- Closes a motor body and carries the rotor's rear bearing. Datum: the joint with the body; rearward is minus.
- Body: 53 mm bore, sealed by a 1.5 mm cord O-ring; 2 mm dowel at radius 31, 118°. Winding crossovers, 41.6 mm across, reach to +2.6.
- Bearing: 22 × 7 mm, from 0 to −7, with a 1 mm wave washer behind it, 30 N. A 7.8 mm magnet holder turns behind it, down to −9.25.
- Board carrier at −7: 25 mm centring bore, 2.5 mm deep; its O-ring seals on the plate's rear face, from radius 26.75 to 28.75, which must stay whole there; M3 screws at radius 17.3, 45°, 225° and 315°, and at (−6.1, 18.8); 2 mm dowel at radius 18, 270°.
- Motor plug passes a window at (−18.5, 0), 10 mm along x and 16 mm along y.
- Four M3 tie screws at (±27.5, ±17.3), heads sunk, seated at −2.5.
- Four M4 screws, 74 mm circle, 45°.
- Takes heat from the drive; 500 a year.

The bearing must lie on the axis of the body's bore, so spigot, bearing seat and rear boss are turned; the outline, window and holes are milled. 6061 conducts the drive's heat and takes the threads.

The plate is 66 mm square and 7 mm thick. Bearing and washer need 8 mm, so the seat runs 1 mm into a boss that stands 2.5 mm behind the plate. The same boss, 24.97 mm across, centres the board carrier. A 1.5 mm floor with a 14 mm hole backs the washer and leaves room for the magnet holder.

The spigot is 3.6 mm long to hold a 2 mm O-ring groove. It is hollowed to 48.4 mm, since the crossovers reach inside it; 1.15 mm of wall remains under the groove. Counterbores 4.5 mm deep hide the tie screws' heads.

The model, in FreeCAD:

```python
"""Rear plate."""

import math
import FreeCAD as App
import Part
from FreeCAD import Vector

PLATE = 7  # thickness, without spigot and boss
EDGE = 0.4  # broken edges
REAR_SIZE, REAR_CORNER, REAR_SCREW_R = 66, 4.5, 37
TIE_X, TIE_Y = 27.5, 17.3  # tie screws, through the body's side beads
SLIP = 0.03
GROOVE_W = 2
GROOVE_DEPTH = 1.15
M3_FREE = 3.3
DOWEL_D, DOWEL_L, CARRIER_DOWEL_H = 2, 6, 1.5  # every dowel is shut in between two blind holes
REAR_DOWEL = (31, 118)
CARRIER_DOWEL = (18, 270)
TIE_SINK = 4.5
ROTOR_BEARING = (8, 22, 7, 12.5)  # 608, sealed, C3 play for the warm rotor: bore, outside, width, inner ring's outside
WAVE_GAP = 1
STATOR_D = 53
CARRIER_FLOOR_T = 2.5
CARRIER_SCREW_R = 17.3
REAR_SPIGOT_L, REAR_BOSS_D = 3.6, 25
LEAD_R = 18.5
LEAD_WINDOW = (10, 16)
RESISTOR_SCREW = (-6.1, 18.8)


def contour(*corners):
    """A turned contour of (diameter, z) corners, as points in the XZ plane. A third number chamfers that corner."""
    spots, points = [Vector(c[0] / 2, 0, c[1]) for c in corners], []
    for k, corner in enumerate(corners):
        if len(corner) == 2:
            points.append(spots[k])
        else:
            points += [spots[k] + (spots[k + step] - spots[k]).normalize() * corner[2] for step in (-1, 1)]
    return points


def groove(d, z, play=SLIP):
    """Corners of an O-ring groove in the spigot for a bore d, from z down."""
    root = d - 2 * GROOVE_DEPTH
    return (d - play, z), (root, z), (root, z - GROOVE_W), (d - play, z - GROOVE_W)


def spin(points):
    """Revolves all that lies between a contour and the axis."""
    ends = [Vector(0, 0, p.z) for p in (points[-1], points[0]) if p.x]
    section = Part.Face(Part.makePolygon([*points, *ends, points[0]]))
    return section.revolve(Vector(0, 0, 0), Vector(0, 0, 1), 360)


def polar(r, angle):
    return r * math.cos(math.radians(angle)), r * math.sin(math.radians(angle))


def ring_of(r, count, start=0):
    return [polar(r, start + k * 360 / count) for k in range(count)]


def mirrored(quarter):
    """All four quarters of an outline that is symmetric about both axes."""
    half = quarter + [(-x, y) for x, y in quarter[::-1]]
    return half + [(-x, -y) for x, y in half]


def rounded_plate(size, corner, radius):
    """A square plate with cut and rounded corners, from z = 0 down."""
    points = [Vector(x, y, 0) for x, y in mirrored([(size / 2, size / 2 - corner), (size / 2 - corner, size / 2)])]
    plate = Part.Face(Part.makePolygon([*points, points[0]])).extrude(Vector(0, 0, -PLATE))
    return plate.makeFillet(radius, [e for e in plate.Edges if e.BoundBox.ZLength > PLATE / 2])


def holes(spots, d, z, depth, up=1, sink=0):
    """Cutters for holes from the face at z, which looks along up; sink is the diameter of a countersink."""
    cutters, down = [], Vector(0, 0, -up)
    for x, y in spots:
        cutters.append(Part.makeCylinder(d / 2, depth, Vector(x, y, z), down))
        if sink:
            cutters.append(Part.makeCone(sink / 2, (d - 0.2) / 2, (sink - d + 0.2) / 2, Vector(x, y, z), down))
    return cutters


TIE_HOLES = [(sx * TIE_X, sy * TIE_Y) for sx, sy in ((1, 1), (-1, 1), (-1, -1), (1, -1))]
REAR_HOLES = ring_of(REAR_SCREW_R, 4, 45)
CARRIER_HOLES = [polar(CARRIER_SCREW_R, a) for a in (45, 225, 315)]
LEAD_HOLE = (-LEAD_R, 0)
DOWEL_DEPTH = DOWEL_L / 2 + 1
REAR_GROOVE, REAR_END, REAR_RECESS_D = 2.6, -PLATE - CARRIER_FLOOR_T, 48.4
REAR_SPIGOT = contour(
    (0, REAR_SPIGOT_L), (STATOR_D - SLIP, REAR_SPIGOT_L, 0.4), *groove(STATOR_D, REAR_GROOVE), (STATOR_D - SLIP, 0))
REAR_BOSS = contour((REAR_BOSS_D - SLIP, -PLATE), (REAR_BOSS_D - SLIP, REAR_END, 0.5), (0, REAR_END))
REAR_BORE = contour(
    (REAR_RECESS_D, REAR_SPIGOT_L), (REAR_RECESS_D, 0), (ROTOR_BEARING[1], 0, 0.5), (ROTOR_BEARING[1], -ROTOR_BEARING[2] - WAVE_GAP),
    (14, -ROTOR_BEARING[2] - WAVE_GAP), (14, REAR_END))


def lead_window(depth):
    """The opening that the motor's plug passes, from z = 0 down."""
    x, y = LEAD_HOLE
    r = LEAD_WINDOW[0] / 2
    h = LEAD_WINDOW[1] / 2 - r
    a, b = Vector(x + r, y - h, 0), Vector(x + r, y + h, 0)
    c, d = Vector(x - r, y + h, 0), Vector(x - r, y - h, 0)
    window = Part.Wire([
        Part.LineSegment(a, b).toShape(),
        Part.Arc(b, Vector(x, y + h + r, 0), c).toShape(),
        Part.LineSegment(c, d).toShape(),
        Part.Arc(d, Vector(x, y - h - r, 0), a).toShape(),
    ])
    return Part.Face(window).extrude(Vector(0, 0, -depth))


part = rounded_plate(REAR_SIZE, REAR_CORNER, 0.8)
part = part.makeChamfer(EDGE, [e for e in part.Edges if e.BoundBox.ZLength < PLATE / 2])
part = part.fuse([spin(REAR_SPIGOT), spin(REAR_BOSS)]).removeSplitter()
part = part.cut(spin(REAR_BORE))
part = part.cut(holes(REAR_HOLES, 4, 0, PLATE, sink=5.4))
part = part.cut(holes(TIE_HOLES, M3_FREE, 0, PLATE))
part = part.cut(holes(TIE_HOLES, 6, -PLATE, TIE_SINK, up=-1))
part = part.cut(holes([*CARRIER_HOLES, RESISTOR_SCREW], 3, 0, PLATE))
part = part.cut(lead_window(PLATE))
part = part.cut(holes([polar(*REAR_DOWEL)], DOWEL_D, 0, DOWEL_DEPTH, sink=2.6))
part = part.cut(holes([polar(*CARRIER_DOWEL)], DOWEL_D, -PLATE, DOWEL_L - CARRIER_DOWEL_H, up=-1, sink=2.6))

result = part.removeSplitter()
Part.show(result)
```
